One part on the cam shaft of a breaker's spring drive must hold the charged springs against a latch and also work the switch that stops the charging motor; 300 a year. With the springs latched, and angles counted from the switch's plunger in the shaft's sense of turning, a Ø19 roller on a pin with a Ø8 press-fit shank stands at 140°, 50 mm from the axis, and the shaft is a hexagon 32 mm across flats, with a corner at 73°. The plunger's Ø10 round tip rests 62 mm from the axis, must not be pressed until the springs pass dead centre, 8° before the latched place, and must then go in by 3 mm; a side plate and the latch leave 12 mm for the part, and the roller takes 0.4 kN at rest and up to 1.5 kN as it lands.

Stop and switch must keep their angle to each other, so both sit on one disc, driven by a hexagon hole that can't slip.

The disc's 62 mm radius just meets the resting plunger. A lobe of 16 mm radius stands 4 mm proud, with its peak 4.5° short of the plunger when latched. It first touches 12.2° before its peak arrives, which is 7.7° before the latched place and so just after dead centre. When latched, it holds the plunger in by 3.5 mm.

The disc is 10 mm thick, with 1 mm free on each side. The pin needs that depth, because the roller's middle overhangs by 5 mm: with 9.5 mm of shank, 1.5 kN presses the hole's edge with 1500/76 + 6 × 14,600/722 = 141 MPa. S355 bears this without hardening.

The profile is laser-cut, the hexagon broached and the pin's hole reamed, all without a die. Zinc plating protects the disc.

The model, in CadQuery:

```python
"""Stop disc. Carries the stop roller; its lobe reaches the motor's limit switch only when the springs are past centre, and has pressed it in by 3 mm 6 degrees later."""

import math
import cadquery as cq


def polar(radius, angle):
    return (radius * math.cos(math.radians(angle)), radius * math.sin(math.radians(angle)))


QUENCH_R = 1  # half the radius in the hexagon's corners
CAM_HEX = 32
WHEEL_T = 10
STOP_ANGLE = 140
DISC_R = 62
DISC_LOBE = 4
LOBE_R = 16
LOBE_LAG = 4.5
STOP_SHANK = 8
LOBE = polar(DISC_R + DISC_LOBE - LOBE_R, -LOBE_LAG)
STOP_ROLLER = polar(50, STOP_ANGLE)
SPRING_WAY = 65
PAST_CENTRE = 8

disc = cq.Workplane("XY").circle(DISC_R).extrude(WHEEL_T)
lobe = cq.Workplane("XY").center(*LOBE).circle(LOBE_R).extrude(WHEEL_T)

corner_r = (CAM_HEX / 2 + 0.05) / math.cos(math.radians(30))
broach_hexagon = (
    cq.Workplane("XY")
    .polyline([polar(corner_r, SPRING_WAY + PAST_CENTRE + 60 * i) for i in range(6)])
    .close()
    .extrude(WHEEL_T)
    .edges("|Z")
    .fillet(2 * QUENCH_R)
)
stop_hole = cq.Workplane("XY").center(*STOP_ROLLER).circle(STOP_SHANK / 2).extrude(WHEEL_T)

result = disc.union(lobe).cut(broach_hexagon).cut(stop_hole)
```
